Needed at 600,000 a year: the link that carries a trip magnet's 4 mm downward stroke to a breaker's latch and then to its live contact arm, without conducting. Measured down from the plunger's lower face at rest, the plunger has a socket 1.94 mm wide and 5 deep going upward, a spring with a 2.8 mm bore surrounds the axis down to 10 mm, and a fixed core with a 2.3 mm hole follows from 10 to 12.6. The latch's round hump tops out at 16.8 mm and begins 1.1 mm to the left of the axis, the arm's hump, 1.5 mm wide, lies at 18.6 mm and is centred 1.3 mm ahead of the axis, and the latch has to be hit first; the part is fitted from below, once the plunger is in place.

One part must pass through a 2.3 mm hole, insulate, and hit two targets in order. It is a headed pin in PBT-GF30, which is stiff and hardly swells with damp, so its length and its fit in the hole stay put.

The shaft is 2 mm thick and clears the core by 0.15 mm a side. Its chamfered end is pressed to the floor of the 1.94 mm socket, which sets the length without a gauge.

At 19.9 mm overall, the head's face stands 14.9 mm below the plunger. It reaches the latch after 1.9 mm, when the magnet's gap has about halved and the pull has grown. It reaches the arm after 3.7 mm, and by then the latch has been pushed 1.8 mm.

The head is 5.4 mm across, so it covers the arm's hump and still overlaps the latch's by 1.6 mm. The mould parts along the pin, and the gate is in the head's rim.

The part in build123d (millimetres):

```python
"""Striker. z runs up from the head's lower face, which at rest stands 14.9 mm below the plunger's lower face."""

from math import radians, tan
from build123d import *

PIN_D = 2
STRIKER_L, STRIKER_HEAD = 19.9, 5.4


def boss(at, d, start, end, draft=0, mode=Mode.ADD, plane=Plane.YZ):
    """Feature: a round boss or hole."""
    high, base = abs(end - start), (Align.CENTER, Align.CENTER, Align.MIN)
    with Locations(Plane(plane.from_local_coords((*at, start)), z_dir=plane.z_dir * (end - start))):
        if draft:
            Cone(d / 2, d / 2 - high * tan(radians(draft)), high, align=base, mode=mode)
        else:
            Cylinder(d / 2, high, align=base, mode=mode)


with BuildPart() as striker:  # an insulator, as it knocks the live arm open; pressed to the floor of the plunger's socket
    boss((0, 0), STRIKER_HEAD, 0, 1.5, plane=Plane.XY)
    boss((0, 0), PIN_D, 0, STRIKER_L, plane=Plane.XY)
    chamfer(striker.edges().sort_by(Axis.Z)[-1], 0.3)

result = striker.part
```
